This half of a drone's arm hinge stays on the body; the moving half swings 90° down. Datum: x outward from the mating faces, z up from the arm's axis, mm.

- Body spigot: 49.75 diameter, x −10 to −70, removable; 3.7 holes in both sides at x −43.
- Fold pin: 8, at x 0, z −30. The knuckle is 35.9 wide over its bushes.
- Buffer for the hanging arm: 19 high, 28 wide, 8 thick, back at x −8.5, centred 21.5 below the pin.
- Latch lever: 5 pin at x −5, z 41; fork 14 wide, stopped after 72°.
- Moving half: side lugs of radius 6 reach back beyond y ±22.5. A recess, 29.4 × 41.8 × 3.2 deep at z 2, registers the faces.
- Cable liner: 23.8 × 35.8, at z 2.
- Loads: 540 N up at x 680; 13.5 kN on the pin if the arm falls; 3.3 kN on the lever pin.
- Outdoors, 800 yearly.

Thrust gives 367 N m at the faces. The upper rims press together and the pin pulls about 6.4 kN. I mill the half from 7075-T6, which needs no die, and anodise it.

The sleeve is bored 49.8 mm for 60 mm of length, so the close fit carries the moment. Two M3 screws pinch it and two M5 set screws enter the spigot's holes. Thrust stretches the underside, so the only slit runs lengthwise there, into an 8 mm hole. I estimate 215 MPa at that hole; fatigue is to be tested.

Two lugs, 6.5 mm thick, stand 36 mm apart. A falling arm puts 130 MPa on their holes. A spur below carries the buffer. The lever's post is 13.6 mm wide and slotted into two cheeks of 4 mm; its top and back stop the lever. A 3 mm spigot round the cable way enters the recess, and two nests clear the side lugs by 0.3 mm.

The model, in CadQuery:

```python
"""Fixed half."""

import math
import cadquery as cq

CLEAR = {3: 3.4, 4: 4.5, 5: 5.5}  # clearance holes
LEAD_IN, PIN_LEAD = 0.5, 0.3
SLIT = 1.5  # of every pinch clamp
SEAT_CUT = 0.2
ARM_D = 50
SLEEVE_R = 27.5
FIXED_L = 70
END_WALL = 10
ARM_SEAT = ARM_D - SEAT_CUT
BLEND, FOOT = 5.5, 4.5  # inside radii along and across the sleeve
LAND = SLEEVE_R + 0.5
PIN_DROP = 30
PIN_D = 8
LATCH_PIN_D = 5
LUG_R = 8
LUG_W = 49
LUG_FLAT = 22.5
LUG_BACK = 19
KNUCKLE_W = 33.9
FORK_TOP = 20.5
FORK_DEPTH = 8.5
FORK_CORNER = 2.2
SPUR_W, SPUR_REACH, SPUR_TIP, SPUR_ROOT = 30, 32, 4, 7  # carries the buffer that stops the hanging arm
BUSH_WALL = 1
FORK_W = KNUCKLE_W + 2 * BUSH_WALL + 0.1
WAY_W, WAY_H, WAY_Z, WAY_EDGE = 24, 36, 2, 1  # cable way through both halves
SPIGOT_WALL = 2.5
SPIGOT_H = 3
SIDE_LUG_R, SIDE_LUG_Y, SIDE_LUG_PLAY = 6, 22.5, 0.3  # on either side of the moving half's mouth; they nest in the fixed half
EAR_W, EAR_DROP, EAR_BLEND, EAR_L = 13, 35, 8, 27
PINCH_DROP, PINCH_AT, PINCH_SEAT = 30.5, (6, 20), 6
SAW_D, SAW_DROP, SAW_PAST = 40, 41.5, 1.5  # slits the ears, and breaks so far into the opening where its cut ends
STOP_X, STOP_D = -30, 8  # the fixed half's only slit runs along it, into this hole
FIXED_CHEEK = (25, 22, 15)
LOCK_FIXED = -43
LOCK_M = 5
PLINTH_W, PLINTH_Z = 20, 31.5  # under the lever's post
POST_W, POST_R, POST_SLOT, POST_SLOT_Z = 13.6, 5, 5.6, 33
LATCH_Z = 41
PIVOT_X = -5
LEVER_OPEN = 70
LEVER_DROOP = 2  # latched, its nose lies on the arm's rib; with the arm down it sinks so much further, onto its post
LEVER_TOP = 54
SIDES = (-1, 1)


def sin(a):
    return math.sin(math.radians(a))


def cos(a):
    return math.cos(math.radians(a))


def tan(a):
    return math.tan(math.radians(a))


def at(*points):
    """Picks the edges along y that lie at these points (x, z)."""
    return lambda e: any(math.dist((e.Center().x, e.Center().z), p) < 1e-3 for p in points)


def sleeve_section(x, length, cheek, *ribs):
    """A length of the sleeve from x on, with its two cheeks, and ribs (width, reach up or down, blend)."""
    middle, spread, crown = cheek
    rim = lambda angle, radius=SLEEVE_R: (radius * sin(angle), -radius * cos(angle))
    near, far = middle - spread, middle + spread
    corner = rim(middle, SLEEVE_R / cos(spread))
    plane = cq.Workplane("YZ", origin=(x, 0, 0))
    body = (
        plane.moveTo(*rim(-near))
        .threePointArc(rim(0), rim(near))
        .lineTo(*corner)
        .lineTo(*rim(far))
        .threePointArc(rim(180), rim(-far))
        .lineTo(-corner[0], corner[1])
        .close()
        .extrude(length)
        .edges("|X")
        .filter(lambda e: abs(abs(e.Center().y) - corner[0]) < 1e-3)
        .fillet(crown)
    )
    for width, reach, blend in ribs:
        rib = plane.center(0, reach / 2).rect(width, abs(reach)).extrude(length)
        body = (
            body.union(rib)
            .edges("|X")
            .filter(lambda e: abs(abs(e.Center().y) - width / 2) < 1e-3 and 0 < e.Center().z / reach < 0.99)
            .fillet(blend)
        )
    return body


def pinch_screws(end):
    return [end - math.copysign(step, end) for step in PINCH_AT]


def saw_turn(end, opening):
    """Where the saw's centre stops, so that its cut from the sleeve's end just breaks into an opening at x."""
    return opening + math.copysign(math.sqrt((SAW_D / 2) ** 2 - (SAW_DROP - ARM_SEAT / 2) ** 2) - SAW_PAST, end)


def clamp_cuts(end, opening, lock):
    """What makes a sleeve that ends at x = end a tube clamp: the bore, a slit as far as an opening, and the holes for pinch and lock screws."""
    way = math.copysign(1, end)
    bore = ARM_SEAT / 2
    cuts = (
        cq.Workplane("XY")
        .polyline([(way * END_WALL, 0), (way * END_WALL, bore), (end - way * LEAD_IN, bore), (end, bore + LEAD_IN), (end, 0)])
        .close()
        .revolve(360, (0, 0, 0), (1, 0, 0))
    )
    turn, out = saw_turn(end, opening), end + way
    slit = (
        cq.Workplane("XZ")
        .center((turn + out) / 2, -SAW_DROP)
        .slot2D(abs(out - turn) + SAW_D, SAW_D)
        .extrude(SLIT / 2, both=True)
    )
    screws = [(x, -PINCH_DROP) for x in pinch_screws(end)]
    clearance = cq.Workplane("XZ").pushPoints(screws).circle(CLEAR[3] / 2).extrude(-EAR_W)
    thread = cq.Workplane("XZ").pushPoints(screws).circle(3 / 2).extrude(EAR_W)
    seat = cq.Workplane("XZ", origin=(0, EAR_W / 2, 0)).pushPoints(screws).circle(PINCH_SEAT / 2).extrude(-EAR_BLEND)
    lock_hole = cq.Workplane("XZ").center(lock, 0).circle(LOCK_M / 2).extrude(1.5 * SLEEVE_R, both=True)
    return [cuts, slit, clearance, thread, seat, lock_hole]


def pin_hole(x, z, d, width):
    """A reamed hole across a piece of that width, with a lead-in on the side that its pin enters."""
    return (
        cq.Workplane("XY", origin=(x, 0, z))
        .polyline([(0, -width / 2), (d / 2, -width / 2), (d / 2, width / 2 - PIN_LEAD), (d / 2 + PIN_LEAD, width / 2), (0, width / 2)])
        .close()
        .revolve(360, (0, 0, 0), (0, 1, 0))
    )


def way_section(x=0, grow=0):
    return (
        cq.Workplane("YZ", origin=(x, 0, 0))
        .center(0, WAY_Z)
        .slot2D(WAY_H + 2 * grow, WAY_W + 2 * grow, 90)
    )


def side_nest():
    """The nest in the fixed half for a lug on the moving half's mouth."""
    radius = SIDE_LUG_R + SIDE_LUG_PLAY
    return (
        cq.Workplane("XZ", origin=(0, -(SIDE_LUG_Y - SIDE_LUG_PLAY), 0))
        .moveTo(0, radius)
        .threePointArc((-radius, 0), (0, -radius))
        .lineTo(0, -2 * SIDE_LUG_R)
        .lineTo(END_WALL, -2 * SIDE_LUG_R)
        .lineTo(END_WALL, 2 * SIDE_LUG_R)
        .lineTo(0, 2 * SIDE_LUG_R)
        .close()
        .extrude(SLEEVE_R)
        .edges("|Y")
        .filter(at((0, radius), (0, -radius)))
        .fillet(FOOT)
    )


LUG_FOOT = -PIN_DROP - LUG_R
SPUR_FOOT = -PIN_DROP - SPUR_REACH
POST_TOP = LATCH_Z + POST_R + 0.5
FIXED_OPENING = STOP_X - STOP_D / 2


def post_outline():
    """The post's front edge, brow and heel. The lever lies on its top when the arm is down, on its back when open."""
    turn, reach = (LEVER_OPEN - LEVER_DROOP) / 2, POST_R / cos((LEVER_OPEN + LEVER_DROOP) / 2)
    brow = (PIVOT_X - reach * sin(turn), LATCH_Z + reach * cos(turn))
    return [(0, brow[1] + brow[0] * tan(LEVER_DROOP)), brow, (brow[0] - (brow[1] - PLINTH_Z) / tan(LEVER_OPEN), PLINTH_Z)]


def fixed_profile():
    """From the side."""
    ear, back, (front, brow, heel) = -FIXED_L + EAR_L, -LUG_BACK, post_outline()
    spur = [(back, -PIN_DROP), (back, LUG_FOOT - FOOT), (-FORK_DEPTH - SPUR_TIP, SPUR_FOOT), (-FORK_DEPTH, SPUR_FOOT), (-FORK_DEPTH, LUG_FOOT)]
    return (
        cq.Workplane("XZ")
        .polyline([(-FIXED_L, -EAR_DROP), (ear, -EAR_DROP), (ear, -PIN_DROP), *spur, (0, LUG_FOOT), front, brow, heel,
                   (back - 1, PLINTH_Z), (back - 1, LAND), (-FIXED_L, LAND)])
        .close()
        .extrude(SLEEVE_R + 1, both=True)
        .edges("|Y").filter(at((ear, -PIN_DROP), spur[0], heel)).fillet(FOOT)
        .edges("|Y").filter(at(spur[-1])).fillet(SPUR_ROOT)
        .edges("|Y").filter(at(brow)).fillet(POST_R + 1)
    )


def post_slot():
    low = POST_SLOT_Z + POST_SLOT / 2
    return (
        cq.Workplane("YZ")
        .center(0, (low + LEVER_TOP) / 2)
        .slot2D(LEVER_TOP - low + POST_SLOT, POST_SLOT, 90)
        .extrude(-LUG_BACK)
    )


def fork():
    """The room between the lugs; its floor runs on down the spur, as the buffer's seat."""
    return (
        cq.Workplane("XY")
        .box(2 * FORK_DEPTH, FORK_W, 2 * SPUR_REACH)
        .edges("|X")
        .fillet(FORK_CORNER)
        .translate((0, 0, -FORK_TOP - SPUR_REACH))
    )


# The sleeve, and the head with lugs, spur and the plinth that the post is cut from
sleeve = sleeve_section(-FIXED_L, FIXED_L - LUG_BACK, FIXED_CHEEK, (EAR_W, -EAR_DROP, EAR_BLEND))
head = sleeve_section(-LUG_BACK, LUG_BACK, FIXED_CHEEK, (LUG_W, LUG_FOOT, BLEND), (PLINTH_W, POST_TOP, BLEND))
spur = (
    cq.Workplane("YZ", origin=(-LUG_BACK, 0, 0))
    .polyline([(-LUG_W / 2, LUG_FOOT), (-SPUR_W / 2, SPUR_FOOT), (SPUR_W / 2, SPUR_FOOT), (LUG_W / 2, LUG_FOOT)])
    .close()
    .extrude(LUG_BACK)
)
half = sleeve.union(head.union(spur)).intersect(fixed_profile())

nest = side_nest()
half = half.cut(nest).cut(nest.mirror("XZ"))
for side in SIDES:
    half = half.cut(
        cq.Workplane("XY", origin=(0, side * (POST_W + PLINTH_W) / 2, PLINTH_Z))
        .box(2 * LUG_BACK, PLINTH_W, POST_TOP, centered=(True, True, False))
    )

# lugs
lugs = (
    cq.Workplane("XZ")
    .moveTo(0, LUG_FOOT)
    .threePointArc((LUG_R, -PIN_DROP), (math.sqrt(LUG_R**2 - (PIN_DROP - LUG_FLAT) ** 2), -LUG_FLAT))
    .lineTo(0, -LUG_FLAT)
    .close()
    .extrude(LUG_W / 2, both=True)
)
half = half.union(lugs).cut(fork())

spigot = way_section(grow=SPIGOT_WALL).extrude(SPIGOT_H).faces(">X").edges().chamfer(LEAD_IN)
half = (
    half.union(spigot)
    .cut(way_section().extrude(END_WALL + 1, both=True))
    .cut(way_section(SPIGOT_H - WAY_EDGE).extrude(WAY_EDGE, taper=-45))
    .cut(post_slot())
)

for cut in clamp_cuts(-FIXED_L, FIXED_OPENING, LOCK_FIXED):
    half = half.cut(cut)
half = (
    half.cut(cq.Workplane("XY").center(STOP_X, 0).circle(STOP_D / 2).extrude(-EAR_DROP))
    .cut(pin_hole(0, -PIN_DROP, PIN_D, LUG_W))
    .cut(pin_hole(PIVOT_X, LATCH_Z, LATCH_PIN_D, POST_W))
)

result = half
```
